One design of jaw, used twice, makes the needle-nose pliers of a folding multitool. Datum: the joint between the jaws, nose toward −x; z = 0 is the plane where they lap. The second jaw is the first turned half a turn about x.

- Joint: a 6.9 mm rivet with flush 9 mm, 90 degree heads, over a total of 7.2 mm.
- Handle: turns on a 3.96 mm pin at (15, 8.1), in a channel 8 mm wide with 1.8 mm inside bends. After 173 degrees the end of its back, 2.5 mm past the pin and 5.5 to 6.7 mm off it, must meet a stop on the jaw.
- A handle spring, 3.9 mm off the pin, must hold the handle at both ends of its swing.
- Cutter: a plate 2 mm thick, x = −17.3 to −8.9, down to y = −7.4, with 1.8 mm rounds on its lower corners and an M2.5 screw at (−13.1, −3.8).

The tips open at least 20 mm. Load: 18 N m on the handle, 3 kN at the stop. Used wet. 300,000 a year.

Half-thick hub, tapered nose, teeth and tang would take a lot of milling from bar, so the jaw is investment cast in 420 stainless. The hub's step, the pocket and the holes are finished by machine, and it is hardened to 50 HRC.

The hub has a radius of 8.5 mm and turns in an 8.8 mm recess of the other jaw. The body is 7.2 mm thick; only the eye grows to 7.9 mm, to fill the channel. The nose reaches 51 mm and thins to 3 mm at its tip. A heel meets the other jaw's tang at 30 degrees, which opens the tips 26 mm.

The tang has a flat shoulder, which ends 7.2 mm off the pin and lies square to the handle's back at 173 degrees. Round the eye, a lobe with two corners works against the handle spring. Blends of 0.8 and 1.2 mm ease the places where nose and tang leave the hub. The cutter's pocket has a 1.6 mm round in its corner, and its wall takes the cutting load.

The part in CadQuery (millimetres):

```python
"""Jaw."""

from math import cos, hypot, pi, radians, sin, sqrt

import cadquery as cq

HALF_SPAN = 8.1
PIVOT_D = 4
PLAY = 0.1
THREAD_D = 2.5
FOLD = 173
GAPE = 30
CHANNEL_W = 8
FRAME_T = 1.2
SPRING_T = 0.8
BACK_Y = 6.7
BEND_R = 1.8
BRIDGE_TO = 2.5
UNDER_Y = BACK_Y - FRAME_T
BEND_Y = BACK_Y - FRAME_T - BEND_R
EYE, EYE_R, EYE_T, PAD_R, SHOULDER_H = (15, HALF_SPAN), BEND_Y, CHANNEL_W - PLAY, 3.4, 7.2  # the eye turns inside the channel's bends
CAM_CORNER = (1.9, UNDER_Y - 2 * SPRING_T)  # the handle's spring bears on one corner of the eye's lobe when shut, on the other when open
JAW_T = 7.2  # thinner than its eye, so that the blades' lock leaves, cut in the channel's walls, can give way inward
JAW_L, TIP_T, TAPER_FROM, HUB_R, HUB_ROOM, HEEL_ANGLE, HEEL_R = 51, 3, -19, 8.5, 8.8, 100, 10.5
NOSE_BLEND, TANG_BLEND = 0.8, 1.2  # where nose and tang leave the hub; the grip stretches the nose's blend and squeezes the tang's
ROOM_FLARE, ROOM_R = 28, 0.3  # at this angle the step round the hub leaves its circle, to end clear of the tang's blend; its foot is round
JAW_BACK = [(-JAW_L, -1.7, 0.6), (-31, -5.6, 20), (-22, -8.4, 20), (-12, -10.8, 20)]
GRIP_FROM, GRIP_TO, GRIP_DEPTH, GRIP_TOOTH, NOSE_PITCH, NOSE_GROOVE, WIRE_ROOM = -18, -30, 2.9, 0.6, 2, 0.4, -1.3
FACET_AT, FACET_SLOPE = (-JAW_L, -1.5, 1), 0.28  # the back of the nose is chamfered
JAW_RIVET_D, JAW_RIVET_HEAD, CRIMP_AT, CRIMP_R = 7, 9, (10.8, 0), 1.3
INSERT_FROM = -17.3
INSERT_BACK = -7.4
INSERT_SCREW = (-13.1, -3.8)
SEAT_X, SEAT_R = INSERT_FROM - 0.05, 1.6  # the insert's pocket


def polar(r, angle):
    return r * cos(radians(angle)), r * sin(radians(angle))


def folded(x, y):
    """A point given from the eye, turned about it by the fold."""
    c, s = cos(radians(-FOLD)), sin(radians(-FOLD))
    return EYE[0] + x * c - y * s, EYE[1] + x * s + y * c


def hub_room():
    """What each jaw gives up for the other's hub."""
    return (
        cq.Workplane("XY")
        .moveTo(*polar(HUB_ROOM, ROOM_FLARE))
        .lineTo(*polar(HUB_ROOM * sqrt(2), ROOM_FLARE - 45))
        .lineTo(*polar(HUB_ROOM, ROOM_FLARE - 90))
        .threePointArc(polar(HUB_ROOM, ROOM_FLARE + 135), polar(HUB_ROOM, ROOM_FLARE))
        .close()
        .extrude(JAW_T)
        .faces("<Z")
        .edges()
        .fillet(ROOM_R)
    )


def jaw_casting():
    shoulder = folded(BRIDGE_TO, SHOULDER_H)
    neck = folded(BRIDGE_TO, sqrt(EYE_R**2 - BRIDGE_TO**2))
    top, count = EYE[1] + EYE_R, GRIP_FROM - GRIP_TO
    grip = [(GRIP_FROM - k, GRIP_TOOTH * (k % 2) - GRIP_DEPTH * sin(pi * (k + 2) / (count + 2))) for k in range(1, count)]
    nose = [p for x in range(GRIP_TO - NOSE_PITCH, 1 - JAW_L, -NOSE_PITCH) for p in ((x + NOSE_GROOVE, 0), (x, -NOSE_GROOVE), (x - NOSE_GROOVE, 0))]
    base = (0, 0, -JAW_T / 2)

    # the tang and the eye's lobe, between a flat for each end of the handle's swing
    tang = (
        cq.Workplane("XY", origin=base)
        .moveTo(0, 0)
        .lineTo(HUB_R - 1, shoulder[1])
        .lineTo(*shoulder)
        .lineTo(*neck)
        .threePointArc(folded(*polar(EYE_R, 70)), folded(0, EYE_R))
        .lineTo(*folded(-CAM_CORNER[0], CAM_CORNER[1]))
        .threePointArc((EYE[0] + hypot(*CAM_CORNER), EYE[1]), (EYE[0] + CAM_CORNER[0], EYE[1] + CAM_CORNER[1]))
        .lineTo(EYE[0], top)
        .lineTo(EYE[0] - 3.5, top)
        .lineTo(*polar(HEEL_R, HEEL_ANGLE - GAPE))
        .close()
        .extrude(JAW_T)
    )
    tang = tang.edges(cq.selectors.NearestToPointSelector((EYE[0] - 3.5, top, 0))).fillet(5)
    tang = tang.edges(cq.selectors.NearestToPointSelector((*neck, 0))).fillet(0.5)

    outline = cq.Sketch().polygon([
        (0, 0), (1 - HUB_R, WIRE_ROOM), (GRIP_FROM, WIRE_ROOM), *grip, (GRIP_TO, 0), *nose, (-JAW_L, 0),
        *[(x, y) for x, y, _ in JAW_BACK], polar(HEEL_R, -HEEL_ANGLE), (0, 0),
    ])
    for x, y, r in JAW_BACK:
        outline = outline.reset().vertices(cq.selectors.NearestToPointSelector((x, y, 0))).fillet(r)
    front = cq.Workplane("XY", origin=base).placeSketch(outline.reset()).extrude(JAW_T)

    # the hub, with its seam inside the tang
    hub = cq.Workplane("XY", origin=base).circle(HUB_R).extrude(JAW_T).rotate((0, 0, 0), (0, 0, 1), 45)
    jaw = hub.union(tang).union(front)
    jaw = jaw.edges(cq.selectors.NearestToPointSelector((-HUB_R, WIRE_ROOM, 0))).fillet(NOSE_BLEND)
    jaw = jaw.edges(cq.selectors.NearestToPointSelector((HUB_R, shoulder[1], 0))).fillet(TANG_BLEND)
    jaw = jaw.cut(cq.Workplane("XY").center(*CRIMP_AT).circle(CRIMP_R).extrude(JAW_T, both=True))
    jaw = jaw.union(cq.Workplane("XY", origin=(*EYE, -EYE_T / 2)).circle(PAD_R).extrude(EYE_T))

    taper = (
        cq.Workplane("XZ", origin=(0, HEEL_R + 1, 0))
        .polyline([(TAPER_FROM, JAW_T / 2), (-JAW_L, TIP_T / 2), (-JAW_L, JAW_T / 2)])
        .close()
        .extrude(2 * (HEEL_R + 1))
    )
    jaw = jaw.cut(taper).cut(taper.mirror("XY"))
    for side in (1, -1):
        facet = cq.Plane(origin=(*FACET_AT[:2], side * FACET_AT[2]), normal=(FACET_SLOPE, 1, -side))
        jaw = jaw.cut(cq.Workplane(facet).rect(200, 200).extrude(-20))

    jaw = jaw.cut(hub_room())
    pocket = (  # the insert's pocket
        cq.Workplane("XY")
        .polyline([(0, 0), (SEAT_X, 0), (SEAT_X, INSERT_BACK), (0, INSERT_BACK)])
        .close()
        .extrude(JAW_T)
        .edges(cq.selectors.NearestToPointSelector((SEAT_X, INSERT_BACK, JAW_T / 2)))
        .fillet(SEAT_R)
    )
    return jaw.cut(pocket)


rivet_side = cq.Plane(origin=(0, 0, -JAW_T / 2), xDir=(1, 0, 0), normal=(0, 0, -1))
result = (
    jaw_casting()
    .copyWorkplane(cq.Workplane(rivet_side))
    .cskHole(JAW_RIVET_D, JAW_RIVET_HEAD, 90)
    .copyWorkplane(cq.Workplane("XY", origin=(0, 0, EYE_T / 2)))
    .pushPoints([EYE])
    .hole(PIVOT_D + PLAY)
    .pushPoints([INSERT_SCREW])
    .hole(THREAD_D)
)
```
